Three cranks turn in step and swing two discs in opposite directions by 1.5 mm each, so their phases must agree closely. Along the axis from the mid-plane between the discs, roller sets with a 32 mm bore and 12 mm length are centred at ±6 mm and run directly on the crank; 2 mm washers follow, then taper bearing cones, 20 mm bore and 14 mm wide, with their backs at ±14 mm; a gear with a 14-tooth, module 1.25 spline bore sits between two 1.2 mm circlips that hold faces at 39.5 and 45.5 mm. The crank must stay between −37 and +54 mm, turns at up to 2,000 r/min, and takes 30 Nm and about 17 kN on each eccentric at start; 9,000 a year.

Rollers run on the eccentrics, so the surface must be bearing-hard over a tough core. The crank is turned from 16MnCr5 bar, hobbed, carburised and ground.

Both eccentrics are 32 mm across and 180° apart. A round-bottomed groove, 2 mm wide, parts them so that each can be ground to its end. The journals are 20.02 mm for a press fit in the cones, with small reliefs at the shoulders.

A 16 mm neck lies below the spline's 16.4 mm root and lets the hob run out. At 30 Nm its torsion is 16 × 30,000 / (π × 16³) = 37 MPa. Two 19 mm grooves take the gear's circlips.

Phase comes from a reamed 3 mm hole in the lower end, 6 mm off the axis. It locates the crank for turning the eccentrics, hobbing and grinding, so all three cranks match. Centre holes at both ends carry it.

The part in FreeCAD (millimetres):

```python
"""Crankshaft, spline end up. Heights run from the reducer's underside; the mid-plane between the discs lies at MID_Z, 37.5 mm up."""

import math
import FreeCAD as App
import Part
from FreeCAD import Vector

MODULE, PRESSURE_ANGLE = 1.25, 20
THROW = 1.5  # eccentricity of the cranks
MID_Z = 37.5  # between the discs
EDGE = 0.5
RELIEF_W, RELIEF_DEEP = 1.2, 0.4  # grinding reliefs
PRESS = 0.02  # interference of a bearing ring on its ground seat
DRILL_POINT = 140
TAPER_BORE = 20
ECCENTRIC_D, ECCENTRIC_W = 32, 12
CLIP_GROOVE_D = 19
CLIP_SLOT = 1.3
RIM_EDGE = 0.3
MOUTH = 0.4  # countersink of a hole that is given no other; the clocking hole has its own
CRANK_Z0, CRANK_Z1 = 8.5, 87
JOURNAL_D = TAPER_BORE + PRESS
JOURNAL_END_Z, SPLINE_Z = 66, 74.5
WAIST_D, WAIST_W = 28, 2  # a round-bottomed groove parts the eccentrics for grinding
NECK_D, NECK_FILLET = 16, 1  # run-out for the hob
SPLINE_TEETH, SPLINE_SHIFT, SPLINE_D = 14, 0.8, 19.9  # involute spline 20 x 14 x 1.25 after JIS D 2001, hobbed to a gear's full depth
SPLINE_PHASE = 180 / SPLINE_TEETH  # a gap points along the upper eccentric
CENTRE_D, CENTRE_PILOT, CENTRE_DEEP = 5, 2.5, 5  # 60 degree centre holes
CLOCK_HOLE, CLOCK_R, CLOCK_EDGE = 3, 6, 0.2  # clocking hole in the lower end: spline and eccentrics are all cut in phase with it
CLOCK_PILOT, CLOCK_REAMED, CLOCK_DRILLED = 2.8, 4.5, 5
GEAR_Z, GEAR_W = 76.5, 7
GEAR_RECESS = 0.5
GEAR_SPLINE_D = 20.3
CLIP_LOW_Z, CLIP_HIGH_Z = GEAR_Z + GEAR_RECESS, GEAR_Z + GEAR_W - GEAR_RECESS  # the faces that the circlips hold


def polar(radius, angle):
    return Vector(radius * math.cos(math.radians(angle)), radius * math.sin(math.radians(angle)), 0)


CLOCK_PLACE = polar(CLOCK_R, 0)


def point_length(d, angle=DRILL_POINT):
    return d / 2 / math.tan(math.radians(angle / 2))


def turned(*corners):
    """A body of revolution about z, from the (radius, height) corners of its half section."""
    points = [Vector(r, 0, z) for r, z in corners]
    section = Part.Face(Part.makePolygon(points + points[:1]))
    return Part.makeSolid(section.revolve(Vector(0, 0, 0), Vector(0, 0, 1), 360))


def blind_hole(d, deep, pilot, drilled, point=DRILL_POINT, edge=MOUTH):
    """The room of a countersunk hole, tapped or reamed to d, with its pilot and drill point; it runs down from z = 0."""
    return turned((0, 0), (d / 2 + edge, 0), (d / 2, -edge), (d / 2, -deep), (pilot / 2, -deep), (pilot / 2, -drilled), (0, -drilled - point_length(pilot, point)))


def flank(teeth, root_d, tip_d, shift=0.0, thinner=0.0, steps=5):
    """One involute flank from root to tip, as (radius, degrees from the middle of the tooth)."""
    pressure = math.radians(PRESSURE_ANGLE)
    base = MODULE * teeth / 2 * math.cos(pressure)
    at_base = (math.pi / 2 + 2 * shift * math.tan(pressure) - thinner / MODULE) / teeth + math.tan(pressure) - pressure
    radii = [(root_d + (tip_d - root_d) * k / (steps - 1)) / 2 for k in range(steps)]
    rolls = [math.acos(min(base / r, 1)) for r in radii]
    return [(r, math.degrees(at_base - math.tan(roll) + roll)) for r, roll in zip(radii, rolls)]


def curve(points):
    spline = Part.BSplineCurve()
    spline.interpolate(points)
    return spline.toShape()


def arc(radius, start, end):
    return Part.Arc(polar(radius, start), polar(radius, (start + end) / 2), polar(radius, end)).toShape()


def toothed(teeth, side, phase=0.0):
    """The outline of a gear or spline with that flank; one tooth points along phase."""
    (root, root_half), (tip, tip_half) = side[0], side[-1]
    pitch = 360 / teeth
    edges = []
    for k in range(teeth):
        middle = phase + k * pitch
        edges += [
            curve([polar(r, middle - half) for r, half in side]),
            arc(tip, middle - tip_half, middle + tip_half),
            curve([polar(r, middle + half) for r, half in reversed(side)]),
            arc(root, middle + root_half, middle + pitch - root_half),
        ]
    return Part.Face(Part.Wire(edges))


def root_d(teeth, shift=0.0):
    return MODULE * (teeth + 2 * shift - 2.5)


def circles(shape):
    return [e for e in shape.Edges if isinstance(e.Curve, Part.Circle)]


journal, spline, neck, groove = JOURNAL_D / 2, SPLINE_D / 2, NECK_D / 2, CLIP_GROOVE_D / 2
low, high, cone = MID_Z - ECCENTRIC_W, MID_Z + ECCENTRIC_W, point_length(CENTRE_D - CENTRE_PILOT, 60)
centre = [(CENTRE_D / 2, 0), (CENTRE_PILOT / 2, cone), (CENTRE_PILOT / 2, CENTRE_DEEP), (0, CENTRE_DEEP + point_length(CENTRE_PILOT))]
shaft = turned(*[(r, CRANK_Z0 + z) for r, z in reversed(centre)], (journal - EDGE, CRANK_Z0), (journal, CRANK_Z0 + EDGE),
               (journal, low - RELIEF_W), (journal - RELIEF_DEEP, low - RELIEF_W), (journal - RELIEF_DEEP, low), (WAIST_D / 2, low),
               (WAIST_D / 2, high), (journal - RELIEF_DEEP, high), (journal - RELIEF_DEEP, high + RELIEF_W), (journal, high + RELIEF_W),
               (journal, JOURNAL_END_Z - EDGE), (journal - EDGE, JOURNAL_END_Z), (neck, JOURNAL_END_Z), (neck, SPLINE_Z), (spline, SPLINE_Z),
               (spline, CLIP_LOW_Z - CLIP_SLOT), (groove, CLIP_LOW_Z - CLIP_SLOT), (groove, CLIP_LOW_Z), (spline, CLIP_LOW_Z),
               (spline, CLIP_HIGH_Z), (groove, CLIP_HIGH_Z), (groove, CLIP_HIGH_Z + CLIP_SLOT), (spline, CLIP_HIGH_Z + CLIP_SLOT),
               (spline, CRANK_Z1 - RIM_EDGE), (spline - RIM_EDGE, CRANK_Z1), *[(r, CRANK_Z1 - z) for r, z in centre])
teeth = toothed(SPLINE_TEETH, flank(SPLINE_TEETH, root_d(SPLINE_TEETH, SPLINE_SHIFT), GEAR_SPLINE_D, SPLINE_SHIFT), SPLINE_PHASE)
clock_hole = blind_hole(CLOCK_HOLE, CLOCK_REAMED, CLOCK_PILOT, CLOCK_DRILLED, point=118, edge=CLOCK_EDGE)

neck_root = [e for e in circles(shaft) if abs(e.CenterOfMass.z - JOURNAL_END_Z) < 1e-4 and abs(e.Curve.Radius - neck) < 1e-4]
crank = shaft.makeFillet(NECK_FILLET, neck_root)

eccentric_h = ECCENTRIC_W - WAIST_W / 2
upper = Part.makeCylinder(ECCENTRIC_D / 2, eccentric_h, Vector(THROW, 0, high - eccentric_h))
lower = Part.makeCylinder(ECCENTRIC_D / 2, eccentric_h, Vector(-THROW, 0, low))
crank = crank.multiFuse([upper, lower]).removeSplitter()
rims = [e for e in circles(crank) if abs(e.Curve.Radius - ECCENTRIC_D / 2) < 1e-4]
crank = crank.makeChamfer(EDGE, [e for e in rims if abs(e.CenterOfMass.z - MID_Z) > WAIST_W])  # lead-ins for the rollers
crank = crank.cut(Part.makeTorus(WAIST_D / 2, WAIST_W / 2, Vector(0, 0, MID_Z)))

# the gaps of the spline
spline_h = CRANK_Z1 - SPLINE_Z
toothed_bar = teeth.translated(Vector(0, 0, SPLINE_Z)).extrude(Vector(0, 0, spline_h))
gaps = Part.makeCylinder(WAIST_D / 2, spline_h, Vector(0, 0, SPLINE_Z)).cut(toothed_bar)
crank = crank.cut(gaps)

clock_hole.Placement = App.Placement(CLOCK_PLACE + Vector(0, 0, CRANK_Z0), App.Rotation(Vector(1, 0, 0), 180))
crank = crank.cut(clock_hole)

result = crank
Part.show(result)
```
